- The visible cover of an oven's exhaust vent, lying on a kitchen counter over a 597 × 48 mm slot.
- Datum: the slot's centre, on the counter's surface.
- Below the middle is the flue's mouth, 200 × 20 mm, in a sleeve 27 mm wide outside. Exhaust must rise straight out of it.
- Cabinet air rises in a gap on each long side of the sleeve, 14 to 18 mm from the centre line. It also rises through six slots, 70 × 8, centred 180 mm to each side at -13, 0 and +13 mm.
- A hollow seal, 6 mm high, runs round the slot and works at about 4 mm.
- A sheet tray hangs beneath. It has six holes for 3.5 mm tapping screws: 132 mm to each side at -15 and +15 mm, and 287 mm to each side on the centre line. Two M4 screws, 230 mm to each side, and the vent's own weight press it down with about 30 N.
- At most 10 mm above the counter, screw heads included. Wiped daily, hot in the middle.
- 12,000 a year.

Wet cloths and hot exhaust call for stainless steel. The grille is a shallow cover of 0.8 mm sheet, drawn and then pierced, so its rounded shoulder wipes clean and has no open corners.

At 620 × 74 mm it laps the slot by 11.5 mm at the ends and 13 mm along the sides. The 5 mm rim stands on the counter outside the seal and leaves 4.2 mm under the sheet, which squeezes the seal by 1.8 mm. Screw heads bring the total to about 8 mm.

Four slots, 96 × 8 mm, lie plumb over the flue and give 3,000 mm². Two long slots, 224 × 4 mm, let cool air out beside the mouth and keep its heat from the rim. Six more match the tray's. Six small screws hold the tray.

The part in CadQuery (millimetres):

```python
"""Vent grille. Its turned-down rim stands on the counter, outside the seal; the long slots beside the flue's mouth keep its heat from the rim.
The origin is the oven's: the slot's centre, on the counter's surface, lies at (0, 443, 618)."""

import cadquery as cq

T_LINER = 0.8
CLEAR = 4
M4_CLEAR = 4.5
BOTH = (1, -1)
VENT_X = 230
VENT_Y = 443
COUNTER_Z = 618
GRILLE_L, GRILLE_W, GRILLE_H, GRILLE_R = 620, 74, 5, 12
VENT_Z = COUNTER_Z + GRILLE_H - T_LINER
AIR_SLOTS = [(s * 180, VENT_Y + y, 70, 8) for s in BOTH for y in (-13, 0, 13)]  # x, y, length, width
GRILLE_SLOTS = [*AIR_SLOTS, *[(0, VENT_Y + s * 16, 224, 4) for s in BOTH], *[(x * 50, VENT_Y + s * 5.5, 96, 8) for x in BOTH for s in BOTH]]
GRILLE_SCREWS = [(s * x, VENT_Y + y) for x, y in ((132, 15), (132, -15), (287, 0)) for s in BOTH]
VENT_BOLTS = [(s * VENT_X, VENT_Y) for s in BOTH]


def slots(rows):
    sketch = cq.Workplane("XY", origin=(0, 0, VENT_Z))
    for x, y, length, width in rows:
        sketch = sketch.moveTo(x, y).slot2D(length, width)
    return sketch.extrude(4, both=True)


def grille_form(inset):
    """The solid form of the drawn grille, mouth down on the counter; inset = 0 is its outside, a thickness its inside."""
    return (
        cq.Workplane("XY", origin=(0, VENT_Y, COUNTER_Z))
        .box(GRILLE_L - 2 * inset, GRILLE_W - 2 * inset, GRILLE_H - inset, centered=(True, True, False))
        .edges("|Z")
        .fillet(GRILLE_R - inset)
        .faces(">Z")
        .edges()
        .fillet(3.2 - inset)
    )


result = (
    grille_form(0)
    .cut(grille_form(T_LINER))
    .cut(slots(GRILLE_SLOTS))
    .faces(">Z")
    .workplane(origin=(0, 0, 0))
    .pushPoints(GRILLE_SCREWS)
    .hole(CLEAR)
    .pushPoints(VENT_BOLTS)
    .hole(M4_CLEAR)
)
```
